- Outer grille over the fan on top of an electrical unit. It holds a foam filter down and comes off by hand, without tools, so that the filter can be washed.
- Datum: the fan's axis and the cover's top face.
- It fits over a base 122.8 mm square and 4 high, whose rim has a gate scar that needs about 0.6 of room.
- The base has four windows, each 12 wide and reaching from 57.9 to 60.3 from the axis, at 22.5 degrees and every 90 degrees on. The plate round them lies between 2 and 4 above the cover, with free space below it.
- The filter is 116 across and 5 thick, and lies on the base.
- No 12 mm finger may enter. Air must pass freely.
- Loads: snapping on and pulling off by hand.
- Dry workshop, near live parts: flame-retardant.
- Yearly need: 1,000.

Four hooks moulded on the grille do the fastening, so nothing can get lost at cleaning. They pass through the base's windows and catch under its plate with 0.6 mm barbs. The barbs slope at 45 degrees, so a firm pull frees them. Snapping in bends each hook by 0.5 mm over 7.5 mm. Even at the full root thickness of 1.5 mm, the strain is 1.5 x 1.5 x 0.5 / 7.5² = 2 %.

An undercut barb would normally need a slide in the mould. Here each hook stands at the outer ring of slots, midway between two spokes, and a blade of the mould reaches down through the slot to form the barb.

The box is 128 mm square and 11 mm high with 2 mm walls. Its roof is 9 mm above the cover and so just holds the filter. Inside it clears the base by 0.6 mm, and the hooks centre it.

The slots are 5.4 mm wide. Two notches of 16 x 2.5 mm in the lower edge, beside hooks, give fingernails a hold. The material is flame-retardant ABS.

The part in build123d (millimetres):

```python
"""Fan grille."""

from build123d import *

ROOT_R = 0.6
SHUT_OFF = 3  # the lean of notches and of hooks' ends, where a mould's halves shut on each other
GUARD, GUARD_H, GUARD_R, GUARD_WALL = 128, 11, 4, 2
GRILLE_HUB, GRILLE_PITCH, GRILLE_SLOT, GRILLE_RINGS = 17, 7.2, 5.4, 6
SPOKES, SPOKE_W, SLOT_R = 8, 3.6, 1.5
GUARD_BASE_H = 4
HOOK_R = 58
HOOK_W = 12
HOOK_T = 1
HOOK_BARB = 0.6
HOOK_PLAY = 0.1
NAIL_NOTCH_W, NAIL_NOTCH_H = 16, 2.5
CUT = Mode.SUBTRACT


def pad(w, h, r, z0, z1, at=((0, 0),), draft=0, mode=Mode.ADD):
    """Pads with round corners; with draft they narrow from z0 toward z1."""
    with BuildSketch(Plane.XY.offset(z0)) as outline, Locations(*at):
        RectangleRounded(w, h, r)
    extrude(outline.sketch, z1 - z0, taper=draft, mode=mode)


def pocket(w, h, r, z0, z1, at=((0, 0),), draft=1):
    """A moulded hollow from z0 to its floor at z1, with a fillet round the floor."""
    with BuildPart(mode=Mode.PRIVATE) as core:
        pad(w, h, r, z0, z1, at, draft)
        fillet(core.edges().group_by(Axis.Z)[-1 if z1 > z0 else 0], ROOT_R)
    add(core.part, mode=CUT)


def grille_slots(z0, z1, hub, pitch, width, rings):
    """Rings of slots round a hub, between straight spokes."""
    with BuildSketch(Plane.XY.offset(z0)) as slots:
        for k in reversed(range(rings)):
            Circle(hub + k * pitch + width)
            Circle(hub + k * pitch, mode=CUT)
        for k in range(SPOKES // 2):
            Rectangle(GUARD, SPOKE_W, rotation=360 * k / SPOKES, mode=CUT)
        fillet(slots.vertices(), SLOT_R)
    extrude(slots.sketch, z1 - z0, mode=CUT)


GUARD_HOOKS, HOOK_LEDGE = [Rot(0, 0, 180 / SPOKES + 90 * k) * Pos(HOOK_R, 0) for k in range(4)], GUARD_BASE_H - GUARD_WALL
HOOK_TIP_Z = HOOK_LEDGE - HOOK_BARB + HOOK_PLAY
NAIL_NOTCHES = [Rot(0, 0, turn) * Pos(GUARD / 2, GUARD_HOOKS[0].position.Y) for turn in (90, 180)]


def hook_taper():
    """Keeps what lies between the leaning ends of a grille's hook."""
    pad(HOOK_W, HOOK_W, 1, GUARD_H - GUARD_WALL, 0, draft=SHUT_OFF, mode=Mode.INTERSECT)


def nail_notches(mode):  # beside the rear and left hooks
    pad(4 * GUARD_WALL, NAIL_NOTCH_W, 0.5, 0, NAIL_NOTCH_H, NAIL_NOTCHES, SHUT_OFF, mode)


under = GUARD_H - GUARD_WALL
with BuildPart() as hook:  # its barb slopes at 45 degrees, so that a pull frees it, and is moulded through the outer slot
    with BuildSketch(Plane.XZ):
        Polygon((0, under), (-HOOK_PLAY, HOOK_LEDGE), (-HOOK_BARB, HOOK_TIP_Z), (0.1, 0.3), (HOOK_T, 0.3), (HOOK_T + 0.5, under), align=None)
    extrude(amount=HOOK_W, both=True)
    hook_taper()
with BuildPart() as grille:
    pad(GUARD, GUARD, GUARD_R, 0, GUARD_H, draft=2)
    fillet(grille.edges().group_by(Axis.Z)[-1], 1)
    pocket(GUARD - 2 * GUARD_WALL, GUARD - 2 * GUARD_WALL, GUARD_R - GUARD_WALL, 0, under, draft=2)
    grille_slots(under, GUARD_H, GRILLE_HUB, GRILLE_PITCH, GRILLE_SLOT, GRILLE_RINGS)
    nail_notches(CUT)
    with Locations(*GUARD_HOOKS):
        add(hook.part)

result = grille.part
```
